Design the plate that holds the controls of a laboratory furnace. It lies behind a window in the front of the furnace's base. Positions are from the window's centre.

- Window: 545 x 186 mm. The plate must close it on all sides.
- Four seats for M4 screws at x = ±275, z = ±108 mm, hidden behind the front. The plate also earths the front through them.
- One temperature controller, 96 x 96 mm, cut-out to IEC 61554.
- Two push buttons, a selector and a lamp, all for 22 mm holes to IEC 60947-5-1, with collars up to 30 mm across. The buttons and selector must not turn in their holes.
- One nine-pin D-sub socket, screws 25 mm apart.
- An earth wire ends on an M4 stud at the back.
- A finger presses with up to 20 N.
- Space inside the base: 621 x 312 mm.
- Yearly need: 60.

The screw seats set the outline. With 10 mm of sheet beyond each screw the plate becomes 570 x 236 mm, which laps the window by 12.5 mm at the sides and 25 mm above and below.

It is flat 2 mm DC01, laser-cut, so the standard cut-outs cost no tools: 92.3 mm square for the controller, and four 22.4 mm holes, each with a 3.3 mm notch that keeps the operator from turning. A push of 20 N on the lower middle button gives about 2,200 N mm / 125 mm³ = 18 MPa across the two holes there.

The controller sits on the left. Buttons and selector stand in a row on the right, 62 mm apart, so 32 mm stays free between collars and a finger presses only one. The lamp is above the middle one, and the serial socket lies between the two groups.

The earth stud's hole is 107.5 mm below centre, where the front covers it. Powder coat is masked at the stud and the four screws, because paint would break the earth path.

The part in FreeCAD (millimetres):

```python
"""Control panel."""

import math

import FreeCAD as App
import Part
from FreeCAD import Vector

FOOT_H = 35
DECK_Z = 352
TB = 2
CLEAR = {3: 3.4, 4: 4.5, 5: 5.5, 6: 6.6, 8: 9}  # ISO 273 medium
BASE_Z = (FOOT_H + DECK_Z) / 2  # the window's centre above the floor; the heights of controls and earth stud are from the floor too
PANEL_W, PANEL_H = 570, 236
PANEL_SCREWS = [(s * 275, z) for s in (-1, 1) for z in (-108, 108)]
CONTROLLER_AT, SERIAL_AT = (-157, 193), (-33, 143.5)
KEY_X, KEY_Z, KEY_PITCH = 122, 152.5, 62
START_AT, STOP_AT, SELECTOR_AT, LAMP_AT = (KEY_X - KEY_PITCH, KEY_Z), (KEY_X, KEY_Z), (KEY_X + KEY_PITCH, KEY_Z), (KEY_X, KEY_Z + KEY_PITCH)
SERIAL_PITCH = 25  # D-sub 9
BOND_X = -235
BOND_Z = 86
AFT = Vector(0, 1, 0)


def drill(x, z, d):
    return Part.makeCylinder(d / 2, TB, Vector(x, 0, z), AFT)


def run(edges):
    """Extrudes a closed outline in x, z through the thickness of the panel."""
    return Part.Face(Part.Wire(edges)).extrude(AFT * TB)


def oblong(w, h, r=0, at=(0, 0)):
    x, z = at
    block = Part.makeBox(w, TB, h, Vector(x - w / 2, 0, z - h / 2))
    if r:
        block = block.makeFillet(r, [e for e in block.Edges if e.BoundBox.YLength > TB / 2])
    return block


def key_hole(x, z, d, notch_w, notch_top):
    r, w = d / 2, notch_w / 2
    h = math.sqrt(r**2 - w**2)  # where the notch meets the circle
    a, b = Vector(x - w, 0, z + h), Vector(x + w, 0, z + h)
    c, e = Vector(x + w, 0, z + notch_top), Vector(x - w, 0, z + notch_top)
    return run([
        Part.Arc(a, Vector(x, 0, z - r), b).toShape(),
        Part.makeLine(b, c),
        Part.makeLine(c, e),
        Part.makeLine(e, a),
    ])


def slot(x, z, pitch, d):
    p, r = pitch / 2, d / 2
    a, b = Vector(x - p, 0, z - r), Vector(x + p, 0, z - r)
    c, e = Vector(x + p, 0, z + r), Vector(x - p, 0, z + r)
    return run([
        Part.makeLine(a, b),
        Part.Arc(b, Vector(x + p + r, 0, z), c).toShape(),
        Part.makeLine(c, e),
        Part.Arc(e, Vector(x - p - r, 0, z), a).toShape(),
    ])


keys = [(x, z - BASE_Z) for x, z in (START_AT, STOP_AT, SELECTOR_AT, LAMP_AT)]
serial = (SERIAL_AT[0], SERIAL_AT[1] - BASE_Z)

panel = oblong(PANEL_W, PANEL_H, 3)
panel = panel.cut(oblong(92.3, 92.3, at=(CONTROLLER_AT[0], CONTROLLER_AT[1] - BASE_Z)))  # IEC 61554, 96 x 96
for x, z in keys:
    panel = panel.cut(key_hole(x, z, 22.4, 3.3, 11 + 4 / 2))  # IEC 60947-5-1, with its notch
panel = panel.cut(oblong(19.5, 11.5, 2, serial))  # D-sub 9
panel = panel.cut(slot(*serial, SERIAL_PITCH, 3.2))
for x, z in PANEL_SCREWS:
    panel = panel.cut(drill(x, z, CLEAR[4]))
panel = panel.cut(drill(BOND_X, BOND_Z - BASE_Z, 4))

result = panel.removeSplitter()
Part.show(result)
```
